- Seals the hatch of a battery pocket in the side of a robot's cast base. The hatch is opened whenever cells are changed.
- Datum: centre of the pocket's mouth.
- Pocket mouth: 92 × 62 mm, corner radius 6 mm.
- Face round it: as cast and painted, not machined, 116 × 86 mm with 12 mm corners.
- Lid: flat steel, 3 mm thick, with the same outline as the face.
- Four M4 screws at (±51, ±36) mm pull the lid down to a gap of 2 mm.
- Factory air at 5 to 40 °C, with dust and some oil splash.
- 400 a year.

The face is rough and the lid is thin, with only four screws. Solid rubber stiff enough to seal would bow the lid between them. Closed-cell NBR/PVC sponge follows the casting at a low force and lets no water through its cells. EPDM sponge would do the same, but mineral oil swells it, and oil splash reaches the exposed edge. NBR/PVC withstands the oil. The exposed edge is still to be checked whenever the hatch is opened.

The sheet is 3 mm thick. In the 2 mm gap it is squeezed by a third, which leaves something in hand for the unevenness of the cast face.

The sponge alone can't stop the lid at 2 mm: firmly tightened screws would crush it much further, and it would then stay flat. So each screw carries a steel spacer sleeve, 6 mm outside, 4.3 mm inside and 2 mm long, on which the lid comes to rest. The four screw holes are 6 mm wide to take the sleeves; the screws alone would need 4.5 mm. Tightened to 1.5 N m, a screw presses its sleeve with about 1.9 kN, or 140 MPa, which mild steel bears. The sleeves and this torque are asked of the lid's designer.

The ring fills the whole face: 116 × 86 mm outside and 92 × 62 mm inside, so it is 12 mm wide along the sides. The 6 mm screw holes lie in the corners. There, 6.6 mm of sponge remain between hole and pocket, so the sealing line passes inside the screws. Outside the holes 1.9 mm remain. They can tear more easily than the 2.7 mm that holes of 4.5 mm would leave, but the 6.6 mm inside the holes still hold the ring together and seal.

It is a flat shape with no detail in its thickness, so a steel-rule die cuts outline, opening and holes in one stroke.

The part in CadQuery (millimetres):

```python
"""Battery gasket. Closed-cell NBR/PVC sponge, which withstands oil, follows the cast face and does not bow the thin cover."""

import cadquery as cq

SPONGE_SHEET = 3  # the battery hatch's gasket as cut; it is squeezed by a third
SLEEVE_D = 6  # outside of the steel spacer sleeves on the screws, 2 long, which stop the cover at its gap
HATCH = (92, 62)
HATCH_RIM = 12


def corners(x, y):
    return [(x, y), (-x, y), (-x, -y), (x, -y)]


def hatch_outline(rim):
    return (
        cq.Workplane("XY")
        .rect(HATCH[0] + 2 * rim, HATCH[1] + 2 * rim)
        .extrude(SPONGE_SHEET)
        .edges("|Z")
        .fillet(6 + rim / 2)
    )


gasket = (
    hatch_outline(HATCH_RIM)
    .cut(hatch_outline(0))
    .faces(">Z")
    .workplane(origin=(0, 0, 0))
    .pushPoints(corners(HATCH[0] / 2 + 5, HATCH[1] / 2 + 5))
    .hole(SLEEVE_D)
)

result = gasket
```
